This part closes one end of a welded drum sump and must be liquid-tight. The sump's body is 3 mm steel: a floor and two side walls. Datum: middle of the floor's upper face, at the wall's foot.

The side walls' inner faces lie 358.8 mm either side at floor level and 404.4 mm at the rim, 372 mm up. The bends between them and the floor have a 3.5 mm inside radius. Your wall leans outward 7 degrees, and the body runs 4 mm past its outer face.

A ledge on the inner face, 337 mm up, brings 2.6 kN from the drum deck. On the rear wall, two upright brackets 457 mm apart, from 29 to 334 mm up, bring the moment of a 250 N push applied 497 mm above the rim. Expect oil and coolant inside. Two per sump, 2,000 a year, and front and rear should be the same part.

A flat plate is enough, because the body already supplies both folds. It is laser cut from 3.04 mm S235, which matches the body's sheet for welding.

The outline is a trapezoid that fills the body's section: 717.5 mm wide at the foot, 808.9 mm at the top and 374.8 mm along the slope, so its top comes level with the rim. The lower corners have a 3.6 mm radius to clear the body's 3.5 mm bends. The top corners are rounded by 2 mm.

The 4 mm of body beyond the outer face is a ledge for one continuous fillet weld, which the torch reaches from outside. There are no holes: ledge and brackets are welded on, so nothing pierces the wetted wall. Powder coat follows after welding. The push on the rear brackets is the load I trust least on 3 mm sheet, so it needs a test.

CAD program (CadQuery, mm):

```python
"""End wall. Lies flat, outer face up; the origin is the middle of its lower edge."""

from math import cos, radians, tan
import cadquery as cq

WIDTH = 815
HEIGHT = 375
LEAN = 7  # of all four walls
SHEET = 3.04
WALL_R = 3.6  # on the lower corners, to clear the body's bends
CORNER_R = 2  # on the top corners
SLOPE = tan(radians(LEAN))
FLOOR_WIDTH = WIDTH - 2 * HEIGHT * SLOPE


def up_wall(height):
    """Length along a leaning wall."""
    return height / cos(radians(LEAN))


inset = 2 * up_wall(SHEET)
bottom = FLOOR_WIDTH + 2 * SHEET * SLOPE - inset
top = WIDTH - inset
height = up_wall(HEIGHT - SHEET)

result = (
    cq.Workplane("XY")
    .polyline([(-bottom / 2, 0), (bottom / 2, 0), (top / 2, height), (-top / 2, height)])
    .close()
    .extrude(-SHEET)
    .edges("|Z").edges("<Y").fillet(WALL_R)
    .edges("|Z").edges(">Y").fillet(CORNER_R)
)
```
